This is the roof and sloping front of a pump robot's engine hood; side, corner, nose and back sheets join its edges.

Inner-face corners as (half-width, length rearward, height), in mm and symmetrical:

- Front edge: (0, −800, 783), (333, −777, 807)
- Brow: (468, −600, 983)
- Ridge: (321, −345, 1,238)
- Rear: (372, 803, 1,149)

It must offer:

- an opening in the slope for a flush cover, 590 mm wide below, 552 above and 478 high, whose lower edge is 180 mm down the slope from the brow line;
- a passage for a 64 mm air pipe with its grommet, for an 80 mm hole, on the centre line at length 280;
- four M6 fixings for a 5 kg cowl, at ±176 and ±196 mm, 470 and 800 mm behind the ridge;
- ways for lamp leads at ±348 mm, 95 mm up the slope from the brow line.

Weather and vibration. Needed: 60 a year.

Slope and roof meet along one straight ridge, so both come from one blank with a single bend of about 49°. That saves a long weld at the highest, wettest place. The sheet is 2 mm DC01, laser cut, folded, welded to its neighbours and powder coated.

Flattened, it is about 1.80 × 0.94 m and fits a standard 2 × 1 m sheet.

The cover's opening is 2 mm larger than the cover all round, which leaves an even seam. Beside its upper corners 68 mm of slope remains, and about 60 mm below the ridge, so the front stays stiff.

All holes are cut flat before bending: 80 mm for the pipe's grommet, four of 6.6 mm for the cowl's M6 screws, and two of 16 mm for the lamp leads.

The model, in CadQuery:

```python
"""Hood top."""

import math
import cadquery as cq

SIDES = (1, -1)  # left, right
SKIN = 2  # hood, covers and tanks
UNC = 11.11  # 7/16-14 UNC
CLEAR = {3: 3.2, 4: 4.5, 5: 5.5, 6: 6.6, 8: 9, 10: 11, UNC: 12, 12: 13.5, 16: 17.5}
TUB_Z = 490
TUB_H = 145
HOOD_Z = TUB_Z + TUB_H + SKIN
SIDE_X, REAR_Y = 468, 803
NOSE_Y, CHEEK, FLANK_Y = -746, (342, -713), -500  # the plan at the tub's rim
CHIN_Z, CREASE_Z, RIDGE_Z, TAIL_Z = 783, 983, 1238, 1149
BROW_Y, SLOPE_ANGLE, SHOULDER_ANGLE = -600, 45, 60
SEAM = 2  # round flush covers
GRILLE = [(-295, -180), (295, -180), (276, 298), (-276, 298)]
COWL_SCREWS = [(s * x, y) for s in SIDES for x, y in ((176, 470), (196, 800))]  # on the roof, from its ridge
STACK_Y = 280
STACK_HOLE = 80
LAMP_X = 348
LAMP_Y = -552
LAMP_LEAD = 19
LEAD_HOLE = 8


def turn(degrees):
    return math.cos(math.radians(degrees)), math.sin(math.radians(degrees))


def meet(a, b, c):
    """The point that three planes share."""
    (p, u), (q, v), (r, w) = [(f.zDir.dot(f.origin), f.zDir) for f in (a, b, c)]
    return (v.cross(w) * p + w.cross(u) * q + u.cross(v) * r) * (1 / u.dot(v.cross(w)))


def through(origin, along, toward):
    """The plane through three points, with x along the first two."""
    return cq.Plane(origin, xDir=along - origin, normal=(along - origin).cross(toward - origin))


def other(point):
    """The same point on the right-hand side."""
    return cq.Vector(-point.x, point.y, point.z)


BROW = cq.Vector(SIDE_X, BROW_Y, CREASE_Z)
SLOPE = cq.Plane((0, BROW_Y, CREASE_Z), xDir=(1, 0, 0), normal=(0, -turn(SLOPE_ANGLE)[1], turn(SLOPE_ANGLE)[0]))
SHOULDER = cq.Plane((SIDE_X, 0, CREASE_Z), xDir=(0, 1, 0), normal=(turn(SHOULDER_ANGLE)[1], 0, turn(SHOULDER_ANGLE)[0]))
RIDGE = meet(SLOPE, SHOULDER, cq.Plane.XY(origin=(0, 0, RIDGE_Z)))
TAIL = meet(SHOULDER, cq.Plane.XZ(origin=(0, REAR_Y, 0)), cq.Plane.XY(origin=(0, 0, TAIL_Z)))
ROOF = through(cq.Vector(0, RIDGE.y, RIDGE_Z), RIDGE, TAIL)
CHIN = meet(SLOPE, cq.Plane.YZ(), cq.Plane.XY(origin=(0, 0, CHIN_Z)))
NOSE_FOOT = cq.Vector(0, NOSE_Y, HOOD_Z)
CHEEK_FOOT = cq.Vector(*CHEEK, HOOD_Z)
FLANK_FOOT = cq.Vector(SIDE_X, FLANK_Y, HOOD_Z)
NOSE = through(NOSE_FOOT, CHEEK_FOOT, CHIN)
CORNER = through(CHEEK_FOOT, FLANK_FOOT, BROW)
JAW = meet(SLOPE, NOSE, CORNER)
STACK = ROOF.toLocalCoords(meet(ROOF, cq.Plane.YZ(), cq.Plane.XZ(origin=(0, STACK_Y, 0))))


def mirrored(facet):
    return [other(p) for p in facet[::-1]]


def plate(plane, corners):
    """Flat sheet that lies on the plane."""
    return cq.Workplane(plane).polyline([plane.toLocalCoords(p) for p in corners]).close().extrude(SKIN)


LAMP_LEAD_V = (LAMP_Y + LAMP_LEAD - BROW_Y) / turn(SLOPE_ANGLE)[0]

# The bend's axis lies one inside radius below both facets; the flats end square to it
hinge = meet(
    cq.Workplane(SLOPE).workplane(offset=-SKIN).plane,
    cq.Workplane(ROOF).workplane(offset=-SKIN).plane,
    cq.Plane.YZ(),
)
slope_end = meet(SLOPE, SHOULDER, cq.Plane(hinge, xDir=(1, 0, 0), normal=SLOPE.yDir))
roof_end = meet(ROOF, SHOULDER, cq.Plane(hinge, xDir=(1, 0, 0), normal=ROOF.yDir))

slope = plate(SLOPE, [CHIN, JAW, BROW, slope_end, *mirrored([JAW, BROW, slope_end])])
roof = plate(ROOF, [roof_end, TAIL, other(TAIL), other(roof_end)])


def round_hinge(direction, radius):
    point = hinge + direction * radius
    return point.y, point.z


middle = (SLOPE.zDir + ROOF.zDir).normalized()
bend = (
    cq.Workplane("YZ")
    .moveTo(*round_hinge(SLOPE.zDir, SKIN))
    .lineTo(*round_hinge(SLOPE.zDir, 2 * SKIN))
    .threePointArc(round_hinge(middle, 2 * SKIN), round_hinge(ROOF.zDir, 2 * SKIN))
    .lineTo(*round_hinge(ROOF.zDir, SKIN))
    .threePointArc(round_hinge(middle, SKIN), round_hinge(SLOPE.zDir, SKIN))
    .close()
    .extrude(min(slope_end.x, roof_end.x), both=True)
)

roof_holes = (
    cq.Workplane(ROOF)
    .pushPoints([(0, STACK.y)])
    .circle(STACK_HOLE / 2)
    .pushPoints(COWL_SCREWS)
    .circle(CLEAR[6] / 2)
    .extrude(SKIN + 0.5, both=True)
)
grille = (
    cq.Workplane(SLOPE)
    .polyline(GRILLE)
    .close()
    .offset2D(SEAM, "intersection")
    .extrude(SKIN + 0.5, both=True)
)
lamp_leads = (
    cq.Workplane(SLOPE)
    .pushPoints([(s * LAMP_X, LAMP_LEAD_V) for s in SIDES])
    .circle(LEAD_HOLE)
    .extrude(SKIN + 0.5, both=True)
)

result = slope.union(bend).union(roof).cut(roof_holes).cut(grille).cut(lamp_leads)
```
